Water must not reach the contacts of a mated cable plug (IP67), even after the plug has been swivelled on its panel collar. The seal lives on an 11 mm boss, 6.1 mm high and drafted to 11.13 mm at its root, that rises from the floor of the plug's well; from that floor, the collar's mouth stops at 0.3 mm, its bore narrows from 14.4 to 13.35 mm by 1.1 mm and to 13.25 by 6 mm, and a 12.9 mm retaining foot lies across the top at 6.2 mm. The plug is pushed on by hand, between -30 °C and about 100 °C, and 100,000 seals are needed a year.

Silicone covers the temperature range and stays soft in the cold. The ring's bore is 10.67 mm, 3% under the boss, so it grips the boss while the collar turns over it.

A plain thick ring would be hard to push a collar over. Instead a thin body of Ø12 carries three round ribs of Ø13.6, each 1 mm wide, and only these touch the collar. The rubber is 1.465 mm thick at a rib and the gap is about 1.13 mm, so the squeeze is 23%. The grooves between the ribs give the displaced rubber somewhere to go and hold grease.

The ring is 5.6 mm tall, which leaves 0.6 mm under the retaining foot. It is compression moulded and parted at its end, so no flash line crosses the ribs.

CAD program (CadQuery, mm):

```python
"""Mating seal."""

import cadquery as cq

PLAY = 0.1  # a side, where mouldings slide
HUG = 0.97  # bore of a silicone ring over the size of its seat
STEM_D = 11
SEAL_L, SEAL_D, SEAL_RIB_D, SEAL_RIB_W, SEAL_RIBS, SEAL_PITCH = 5.6, 12, 13.6, 1, 3, 1.7

rib_x = (SEAL_RIB_D - 1.4 * SEAL_RIB_W) / 2
rib_z = [SEAL_L / 2 + 3 * PLAY + (i - (SEAL_RIBS - 1) / 2) * SEAL_PITCH for i in range(SEAL_RIBS)]

ribs = (
    cq.Workplane("XZ")
    .pushPoints([(rib_x, z) for z in rib_z])
    .slot2D(1.4 * SEAL_RIB_W, SEAL_RIB_W)
    .revolve(360, (0, 0, 0), (0, 1, 0))
)

seal = (
    cq.Workplane("XY")
    .circle(SEAL_D / 2)
    .circle(HUG * STEM_D / 2)
    .extrude(SEAL_L)
    .union(ribs)
)

result = seal
```
